The first segment of a robot's finger turns 78° about its knuckle and carries the fingertip. From the knuckle axis, with the finger pointing up and closing forward, the tip's joint is 40 mm up, the actuator's pin, which brings 150 N, is 8 mm back and 6.7 mm down, and a spring's anchor pin is 2.5 mm back and 12.5 mm up; all pins are 2 mm, and the parts at the knuckle, the tip's joint and the actuator's pin are 10.6 mm wide. A 2 mm link crosses inside from front to back, 1.8 mm off the middle, beside a 3.5 mm spring; fingers stand 19.5 mm apart, and the robots need 400 segments a year.

A tunnel for link and spring runs right through the segment between two forks. Printing PA12 from powder makes that in one piece, without a mould.

The body is 17 mm wide, which leaves 2.5 mm to the next finger, and 16 mm deep. Both forks are 11.1 mm wide inside, 0.25 mm clear of each neighbour's side, with cheeks of about 3 mm. A short crank at the root reaches to the actuator's pin.

Pins turning in bare nylon would soon wear it. The knuckle, crank and tip joint therefore have reamed 4 mm holes in both cheeks for bronze bushes 2.5 mm long. At 150 N the pin presses on its bush with 75 / (2 x 2.5) = 15 MPa, and the bush on the nylon with half that.

The anchor pin doesn't turn, so its hole is 1.97 mm and grips it directly. The tunnel is 6.6 mm wide and opens to the front on the link's side.

The model, in CadQuery:

```python
"""Finger segment."""

import math
import cadquery as cq

FINGER_W = 17
FINGER_T = 16
PROXIMAL = 40
GAP = 11.1
LINK_Y = -1.8
TUNNEL = 6.2
PIN_L = 16
PIN_TIGHT = 1.97
BUSH = (4, 2.5)
CRANK = (-8, -6.7)
CRANK_W = 7.8
SPRING_ANCHOR = (-2.5, 12.5)
THUMB_W = 20
MID = 0.3  # x where the finger is widest


def block(xs, ys, zs):
    size = [abs(span[1] - span[0]) for span in (xs, ys, zs)]
    return cq.Workplane().box(*size).translate(tuple(sum(span) / 2 for span in (xs, ys, zs)))


def drill(spots, d, depth):
    """Pins for holes across the finger, at (x, z)."""
    return cq.Workplane("XZ").pushPoints(spots).circle(d / 2).extrude(depth / 2, both=True)


def section(z, side, back, front, n):
    """The outline across Z at z: side to either side of the middle, back to front in x. n: 2 an ellipse, 3 full, 6 nearly square."""
    edges = []
    for high in (front - MID, back - MID):
        turns = [k * math.pi / 400 for k in range(401)]
        rise = [abs(math.sin(t)) ** (2 / n) if 0 < k < 400 else 0 for k, t in enumerate(turns)]
        fine = [
            cq.Vector(MID + high * r, -side * math.copysign(abs(math.cos(t)) ** (2 / n), math.cos(t)), z)
            for t, r in zip(turns, rise)
        ]
        run = [0.0]
        for a, b in zip(fine, fine[1:]):
            run.append(run[-1] + (b - a).Length)
        points = [fine[0]]
        for k in range(1, 12):
            s = run[-1] * k / 12
            i = max(j for j, length in enumerate(run) if length <= s)
            points.append(fine[i] + (fine[i + 1] - fine[i]) * ((s - run[i]) / (run[i + 1] - run[i])))
        points.append(fine[-1])
        ways = [cq.Vector(way * high, 0, 0).normalized() * (run[-1] / 12) for way in (1, -1)]
        edges.append(cq.Edge.makeSpline(points, tangents=ways, parameters=list(range(13)), scale=False))
    return cq.Wire.assembleEdges(edges)


def rounded(row, depth):
    """Rows that close the end over depth: a barrel about y."""
    z, side, back, front, n = row
    return [
        (z + depth * (1 - math.sqrt(1 - f * f)), side, MID + (back - MID) * f, MID + (front - MID) * f, n)
        for f in (0.12, 0.2, 0.3, 0.4, 0.5, 0.6, 0.7, 0.8, 0.87, 0.93, 0.97, 0.99, 1)
    ]


def even(rows, count=20):
    """Rows at even steps, on curves that pass through the given ones and never overshoot them: a loft through uneven sections bulges."""
    steps = [
        math.hypot(b[0] - a[0], max(abs(v - u) for u, v in zip(a[1:4], b[1:4])))
        for a, b in zip(rows, rows[1:])
    ]
    rates = [[(v - u) / h for u, v in zip(a, b)] for a, b, h in zip(rows, rows[1:], steps)]
    slopes = [
        rates[0],
        *([2 * p * q / (p + q) if p * q > 0 else 0 for p, q in zip(a, b)] for a, b in zip(rates, rates[1:])),
        rates[-1],
    ]
    out = []
    for i in range(count):
        s, k = i * sum(steps) / (count - 1), 0
        while k < len(steps) - 1 and s > steps[k]:
            s, k = s - steps[k], k + 1
        t, h = s / steps[k], steps[k]
        out.append([
            (1 + 2 * t) * (1 - t) ** 2 * a
            + t * (1 - t) ** 2 * h * p
            + t * t * (3 - 2 * t) * b
            + t * t * (t - 1) * h * q
            for a, b, p, q in zip(rows[k], rows[k + 1], slopes[k], slopes[k + 1])
        ])
    return out


def body(rows, start, end):
    """A smooth solid along Z through rows (z, side, back, front, n), its ends rounded over start and end."""
    rows = rounded(rows[0], start) + rows[1:-1] + rounded(rows[-1], -end)[::-1]
    return cq.Workplane(obj=cq.Solid.makeLoft([section(*r) for r in even(rows)]))


half = FINGER_T / 2
rows = [
    (-half, FINGER_W / 2, -half, half, 4.5),
    (6, FINGER_W / 2, -half, half, 4.5),
    (20, (FINGER_W - 1) / 2, -half, half - 0.5, 3),
    (PROXIMAL - 6, FINGER_W / 2, -half, half, 4.5),
    (PROXIMAL + 7, FINGER_W / 2, -7, 7, 4.5),
]

# for link and spring
tunnel = block((-6.5, 5.6), (-TUNNEL / 2 - 0.2, TUNNEL / 2 + 0.2), (0, PROXIMAL)).edges("|Z").fillet(1)

crank = (
    cq.Workplane("XZ")
    .pushPoints([(CRANK[0] * 0.6, CRANK[1] * 0.6)])
    .slot2D(0.8 * math.hypot(*CRANK) + CRANK_W, CRANK_W, math.degrees(math.atan2(CRANK[1], CRANK[0])))
    .extrude(PIN_L / 2, both=True)
)

result = (
    body(rows, start=half, end=7)
    .cut(block((-15, 15), (-GAP / 2, GAP / 2), (PROXIMAL - 9.5, PROXIMAL + 10)))
    .cut(tunnel)
    .cut(block((0, 10), (-TUNNEL / 2, 2 * LINK_Y + TUNNEL / 2), (0, PROXIMAL)))
    # The forked root of a finger with its crank, reamed for a bronze bush in each cheek.
    .union(crank)
    .cut(block((-15, 15), (-GAP / 2, GAP / 2), (-15, 9.5)))
    .cut(drill([(0, 0), CRANK, (0, PROXIMAL)], BUSH[0], THUMB_W))
    .cut(drill([SPRING_ANCHOR], PIN_TIGHT, THUMB_W))
)
```
